A servo turns a small cam through a loose coupling, and this part has to carry the cam so that the servo feels no side load. Distances are in mm from the face of the servo's horn, along its axis: the coupling, 22 across, ends at 3, the cam's 7.98 shaft runs out to 14.5, and the cam itself starts at 16.5 with its middle at 19. The shaft runs in two 688 bearings (8 × 16 × 5), and a flat aluminium deck lies 14.25 below the axis. A spring-loaded roller pushes the cam straight up, away from the deck, with 188 N; the place is dry, inside a sealed hull, and 160 are needed yearly.

The cam overhangs, so its bearings see more than the roller's 188 N. Set at 4.5 to 9.5 and 9.5 to 14.5 mm, they take about 188 × 12/5 = 450 N at the outer one and 260 N, the other way, at the inner. A solid block of 6061-T6, milled from bar in two set-ups, holds both in one 15.99 mm bore.

The block runs from 3.5 to 14.5 mm, just clear of the coupling and 2 mm short of the cam. At the coupling's end the bore narrows to 14 mm, a shoulder for the bearings that still lets the shaft through.

It is 22 mm wide, which leaves 3 mm beside the bearings, and its top is rounded. Two M3 threads in the foot, 15 mm apart and 6.5 mm deep, hold it down. The roller tips it about its inner edge, so each screw pulls with 188 × 15.5/5.5/2 = 265 N, or 53 MPa.

CAD program (CadQuery, mm):

```python
"""Cam block."""

import cadquery as cq

SIDES = (1, -1)  # left, right
PITCH = {2: 0.4, 2.5: 0.45, 3: 0.5, 4: 0.7, 5: 0.8, 6: 1, 8: 1.25, 10: 1.5}

SERVO_W = 28.5
CAM_BLOCK, BLOCK_HALF, CAM_SEAT, CAM_WAY = (3.5, 14.5), 11, 15.99, 14
CAM_RINGS = (CAM_BLOCK[1] - 10, CAM_BLOCK[1] - 5)
CAM_BLOCK_HOLES = [(s * 7.5, 0) for s in SIDES]
M, THREAD = 3, 6.5


def turned(*outline):
    """A body of revolution about z from (diameter, z) corners."""
    return (
        cq.Workplane("XZ")
        .polyline([(d / 2, z) for d, z in outline])
        .close()
        .revolve(360, (0, 0), (0, 1))
    )


block = (
    cq.Workplane("XY", origin=(0, 0, CAM_BLOCK[0]))
    .moveTo(-BLOCK_HALF, -SERVO_W / 2)
    .lineTo(BLOCK_HALF, -SERVO_W / 2)
    .lineTo(BLOCK_HALF, BLOCK_HALF)
    .lineTo(-BLOCK_HALF, BLOCK_HALF)
    .close()
    .extrude(CAM_BLOCK[1] - CAM_BLOCK[0])
    .edges("|Z and >Y")
    .fillet(BLOCK_HALF - 1)
)

bore = turned(
    (0, CAM_BLOCK[0]),
    (CAM_WAY, CAM_BLOCK[0]),
    (CAM_WAY, CAM_RINGS[0]),
    (CAM_SEAT, CAM_RINGS[0]),
    (CAM_SEAT, CAM_BLOCK[1] - 0.3),
    (CAM_SEAT + 0.6, CAM_BLOCK[1]),
    (0, CAM_BLOCK[1]),
)

front = cq.Workplane("XZ", origin=(0, -SERVO_W / 2, sum(CAM_BLOCK) / 2))

result = (
    block.cut(bore)
    .copyWorkplane(front)
    .pushPoints(CAM_BLOCK_HOLES)
    .cboreHole(M - PITCH[M], M, THREAD, THREAD + 2 * PITCH[M])
)
```
